This part carries the two charging strips in a robot's nose, and slides inward when the robot docks or meets a wall. Depths are from the steel face that stops it; heights are from the middle between the strips.

- Strips: brass, 50 × 8 mm with round ends, 10 mm thick, at heights +11.5 and −11.5 mm. Their faces stand at depth 28 mm, and 7 mm less when pushed in. Each has two M3 threads in its back, 12 mm either side of the middle.
- One thread of each strip takes a wire lug on a 5 mm brass spacer, 6 mm long: on the lower strip the right one seen from the front, on the upper the left.
- Two sliding pins with M5 threads 9.5 mm long, at height 0, 24 mm either side. They have 0.4 mm of play in guide holes 20 mm long, whose middle lies 23 mm behind the steel face.
- Robot's shell: inner face at 19 mm, outer at 22 mm, with a 54 × 12 mm round-ended slot for each strip. From height −17.3 to −20.3 mm the inner face slopes in to 16 mm. The shell is curved: 27 mm either side of the middle it lies 0.4 mm further in.
- 29.4 V, 14 A; springs push with up to 34 N.
- 300 a year.

The holder must insulate and has pockets on both faces, so at 300 a year I print it in PA12 powder, without a mould.

The body is a 62 × 37 mm plate, 10 mm thick, from depth 7 to 17 mm. That gives the 7 mm of travel, stays behind the shell, and takes a 9.5 mm threaded insert for each pin. Left square, its lower front edge would clear the shell's slope by only 0.3 mm, too little beside a large moulding, and the pins' play can drop it by 40 × 0.4 / 20 = 0.8 mm, onto the slope. So the plate's front edge has a 1.5 mm bevel all round. On the 45° slope that leaves 0.3 + (1.5 − 0.8) × cos 45° = 0.8 mm free even then.

Two collars of 52.4 × 10.4 mm reach through the shell's slots with 0.8 mm all round. Each strip lies 5 mm deep in its collar with 0.2 mm of play, so it can't turn.

Pushed home, the collars end at depth 16 mm, 3 mm behind the shell, and must find their slots again on the way out. There the pins' play lets them dip by 42 × 0.4 / 20 = 0.84 mm, more than the 0.8 mm gap. Square edges could catch and hold the strips in. So the outer front edges of both collars have a 0.6 mm bevel, which leads them in with 0.8 + 0.6 − 0.84 = 0.56 mm to spare.

From behind, a 34 × 32 mm recess, 6 mm deep, leaves a 5 mm floor and hides the screw heads from the stop. Holes of 5.6 mm let the brass spacers through to the strips. The current joint is then clamped metal to metal, and creeping nylon can't loosen it.

The model, in CadQuery:

```python
"""Contact holder, facing +x. The steel face that stops it is at x = 228, and the middle between the strips at z = 91.5."""

import cadquery as cq

BASE_HALF = 250
CONTACT_ZS = (80, 103)
CONTACT_L = 50
CONTACT_H = 8
INSERT_HOLES = {3: 4, 4: 5.6, 5: 6.4}
NOSE_X = 228
CONTACT_X = 246
CONTACT_SCREW_Y = 12
TERMINALS, CONTACT_SCREWS = ([(side * CONTACT_SCREW_Y, CONTACT_ZS[0]), (-side * CONTACT_SCREW_Y, CONTACT_ZS[1])] for side in (1, -1))
HOLDER_FLOOR = 5
CONTACT_Z, CONTACT_STROKE = sum(CONTACT_ZS) / 2, 7  # the contacts give way until they lie behind the shell
GUIDE_PINS = [(-24, CONTACT_Z), (24, CONTACT_Z)]
HOLDER_BACK = NOSE_X + CONTACT_STROKE
PLATE_BEVEL = 1.5  # clears the slope inside the shell
COLLAR_BEVEL = 0.6  # leads the collars back into the shell's slots


def plane_at(x):
    return cq.Workplane("YZ", origin=(x, 0, 0))


def rounded_block(w, h, r, start, end):
    return plane_at(start).center(0, CONTACT_Z).rect(w, h).extrude(end - start).edges("|X").fillet(r)


def strips(w, h, start, end):
    return plane_at(start).pushPoints([(0, z) for z in CONTACT_ZS]).slot2D(w, h).extrude(end - start)


def holes(d, spots, start, end):
    return plane_at(start).pushPoints(spots).circle(d / 2).extrude(end - start)


span = CONTACT_ZS[1] - CONTACT_ZS[0]
holder = (
    rounded_block(62, span + 14, 4, HOLDER_BACK, CONTACT_X - 1)
    .faces(">X").edges().chamfer(PLATE_BEVEL)
    .union(strips(CONTACT_L + 2.4, CONTACT_H + 2.4, CONTACT_X - 1, BASE_HALF + 1))
    .faces(">X").edges().chamfer(COLLAR_BEVEL)  # before the strips' pockets are cut, so only the outer edges
    .cut(strips(CONTACT_L + 0.4, CONTACT_H + 0.4, CONTACT_X, BASE_HALF + 1))
    .cut(rounded_block(34, span + 9, 2, HOLDER_BACK, CONTACT_X - HOLDER_FLOOR))
    .cut(holes(3.4, CONTACT_SCREWS, HOLDER_BACK, CONTACT_X))
    .cut(holes(5.6, TERMINALS, HOLDER_BACK, CONTACT_X))
    .cut(holes(INSERT_HOLES[5], GUIDE_PINS, HOLDER_BACK, CONTACT_X - 1))
)

result = holder
```
